A dark window in the tail cover of a spraying drone. It closes the cover's opening and carries the rear camera.

Datum: middle of the lower edge of the cover's rear face.

- The face is 296 mm wide and 76 mm high. It is flat up to 69 mm and then rounds over with a radius of 10 mm.
- Its opening runs up from the lower edge to 65 mm. It is 75 mm wide at the bottom and 68 mm at the top.
- The camera weighs 35 g. Its body is 36 mm square with 6 mm corner radii, centred 33 mm up, and looks out through the panel. A flange 46 mm square lies behind the panel and is to be fixed to it.
- The camera goes in from behind, before the panel is mounted.
- Sun, pesticide mist, hose jets.
- 2,000 a year; a scratched one is replaced whole.

The part is flat and sees almost no load, so a laser cuts it from 3 mm smoked acrylic sheet in one step, with no tool to pay for and clean edges. The cut leaves stress in those edges, though, and stressed acrylic crazes and cracks when solvents from an adhesive or from pesticides reach it. So the cut panels are annealed at 80 °C for two hours and cooled slowly before anything is bonded to them, and the adhesive must be free of solvent. Undiluted pesticide can still attack the sheet, and has to be rinsed off at once.

At 90 x 72 mm it overlaps the opening by about 7 mm at the top and by 7 to 10 mm at the sides, which is the land for the adhesive. At the top only about 4 mm of that lies on the flat; the rest stands over the rounded edge, where the adhesive fills a small gap. The lower corners have a radius of 4 mm and the upper ones 16 mm.

The camera's window is 36.4 mm square with 6.2 mm corners, so the body has 0.2 mm all round and centres itself. The flange behind then bears on a rim about 5 mm wide, enough to bond 35 g. Below the window 14.8 mm of sheet remain, and more on the other sides, so the panel can be handled with the camera already in it. The rounded window corners also keep stress from gathering there.

The part in FreeCAD (millimetres):

```python
"""Tail panel, drawn lying flat: the origin is the middle of its lower edge, y runs up the cover's face, and z points outward from the panel's back."""

import math

import FreeCAD as App
import Part
from FreeCAD import Vector

PANEL_W = 90
PANEL_H = 72
PANEL_T = 3
TAIL_CAMERA, TAIL_CAMERA_Z = 36, 33


def rounded_outline(corners):
    """A flat face from (x, y, radius) corners."""
    points = [Vector(x, y, 0) for x, y, radius in corners]
    arcs = []
    for i, (x, y, radius) in enumerate(corners):
        corner = points[i]
        back = (points[i - 1] - corner).normalize()
        ahead = (points[(i + 1) % len(points)] - corner).normalize()
        half = back.getAngle(ahead) / 2
        inward = (back + ahead).normalize()
        setback = radius / math.tan(half)
        middle = corner + inward * (radius / math.sin(half) - radius)
        arcs.append(Part.Arc(corner + back * setback, middle, corner + ahead * setback))
    edges = []
    for i, arc in enumerate(arcs):
        edges.append(arc.toShape())
        edges.append(Part.LineSegment(arc.EndPoint, arcs[(i + 1) % len(arcs)].StartPoint).toShape())
    return Part.Face(Part.Wire(edges))


def make_nose_panel():
    outline = rounded_outline([(-PANEL_W / 2, 0, 4), (PANEL_W / 2, 0, 4), (PANEL_W / 2, PANEL_H, 16), (-PANEL_W / 2, PANEL_H, 16)])
    return outline.extrude(Vector(0, 0, PANEL_T))


half = (TAIL_CAMERA + 0.4) / 2
opening = rounded_outline([
    (-half, TAIL_CAMERA_Z - half, 6.2),
    (half, TAIL_CAMERA_Z - half, 6.2),
    (half, TAIL_CAMERA_Z + half, 6.2),
    (-half, TAIL_CAMERA_Z + half, 6.2),
])
panel = make_nose_panel().cut(opening.extrude(Vector(0, 0, PANEL_T)))

result = panel
Part.show(result)
```
